In an analytical balance a small motor lifts a 100 g adjusting weight by a cam and a pivoted lifter, and this part holds the drive together. Heights count from three M3 bosses in the base, 57.5 mm ahead of the weight's axis on the centre line and 21 mm ahead at 16.8 mm either side. It carries the lifter, 43.2 mm wide, on a 3 mm pin 64 mm ahead and 38.5 mm up; the motor, with a 4 mm boss and two M1.6 screws 9 mm apart, on a cross axis 42 mm ahead and 22 mm up; and a light barrier on M3 screws 19 mm apart, 32 mm ahead. The cam presses with 12 N, a moving screw 19 mm ahead on the centre line reaches down to height 0, and the deck lies at 56.5 mm. Yearly need: 3,000.

Pin, motor and barrier must keep their places to each other, so one folded channel carries all three: 1.5 mm DC01, laser-cut, bent and zinc-plated, with the fitting holes reamed last in one jig.

The legs stand 44 mm apart inside, which leaves the lifter 0.4 mm at each side. They reach 44.5 mm up at the pin and slope down to 30 mm toward the weight. The pin is pressed into one leg, at 2.96 mm, and slips through the other, at 3.02 mm, so it goes in from one side and stays.

The motor's boss is centred in a 4.05 mm hole, and a slot in the opposite leg lets the screwdriver through to its two screws. The 1.5 mm web is too thin for M3 threads, so the barrier gets clinch nuts in 4.2 mm holes. A notch 26 mm wide in the web's rear edge clears the moving screw.

The part in CadQuery (millimetres):

```python
"""Bracket. The weight's axis is z, ahead is -y, and the tops of the three bosses lie at z = 21.5, not at 0."""

import cadquery as cq

BOSS_Z = 21.5
SHEET_T = 1.5
COUNTER_Y = (-22, -10)
BRACKET_X, BRACKET_Y, BRACKET_TOP_Z, BRACKET_SCREWS = 23.5, (-72, -16), 66, [(0, -57.5), (-16.8, -21), (16.8, -21)]
PIVOT_Y = -64
PIVOT_Z = 60
CAM_Y = -42
CAM_Z = 43.5
PARK_Y = -32
MOTOR_SCREW_PITCH = 9
PARK_SCREW_X = 9.5
SIDES = (-1, 1)


def cheek(side):
    """The plane of a leg's face, from which the leg's holes are cut one thickness toward +x."""
    return cq.Workplane("YZ", origin=(BRACKET_X - SHEET_T if side > 0 else -BRACKET_X, 0, 0))


# A sheet channel, inside bend radius one thickness
bracket = (
    cq.Workplane("YZ")
    .polyline([
        (BRACKET_Y[0], BOSS_Z),
        (BRACKET_Y[1], BOSS_Z),
        (BRACKET_Y[1], CAM_Z + 8),
        (PIVOT_Y + 8, BRACKET_TOP_Z),
        (BRACKET_Y[0], BRACKET_TOP_Z),
    ])
    .close()
    .extrude(BRACKET_X, both=True)
    .edges("|Y and <Z")
    .fillet(2 * SHEET_T)
)
inside = (
    cq.Workplane("XY", origin=(0, BRACKET_Y[0], BOSS_Z + SHEET_T))
    .box(2 * (BRACKET_X - SHEET_T), BRACKET_Y[1] - BRACKET_Y[0], BRACKET_TOP_Z - BOSS_Z, centered=(True, False, False))
    .edges("|Y and <Z")
    .fillet(SHEET_T)
)
bracket = bracket.cut(inside)

for s, d in zip(SIDES, (2.96, 3.02)):
    bracket = bracket.cut(cheek(s).center(PIVOT_Y, PIVOT_Z).circle(d / 2).extrude(SHEET_T))

web = cq.Workplane("XY", origin=(0, 0, BOSS_Z))
park_holes = web.pushPoints([(s * PARK_SCREW_X, PARK_Y) for s in SIDES]).circle(4.2 / 2).extrude(SHEET_T)  # for M3 clinch nuts
cam_hole = cheek(1).center(CAM_Y, CAM_Z).circle(4.05 / 2).extrude(SHEET_T)  # centres the boss of the N20 motor
motor_holes = cheek(1).center(CAM_Y, CAM_Z).rarray(MOTOR_SCREW_PITCH, 1, 2, 1).circle(0.95).extrude(SHEET_T)
motor_slot = cheek(-1).center(CAM_Y, CAM_Z).slot2D(MOTOR_SCREW_PITCH + 7, 7).extrude(SHEET_T)  # lets the screwdriver through
screw_holes = web.pushPoints(BRACKET_SCREWS).circle(1.8).extrude(SHEET_T)
notch = (
    cq.Workplane("XY", origin=(0, COUNTER_Y[0] - 2, BOSS_Z - 1))
    .box(26, 2 - COUNTER_Y[0], 1 + 2 * SHEET_T, centered=(True, False, False))
    .edges("|Z")
    .fillet(2)
)  # clears the moving screw, and the counterweight that holds it when the bracket is lowered in

result = (
    bracket.cut(park_holes)
    .cut(cam_hole)
    .cut(motor_holes)
    .cut(motor_slot)
    .cut(screw_holes)
    .cut(notch)
)
```
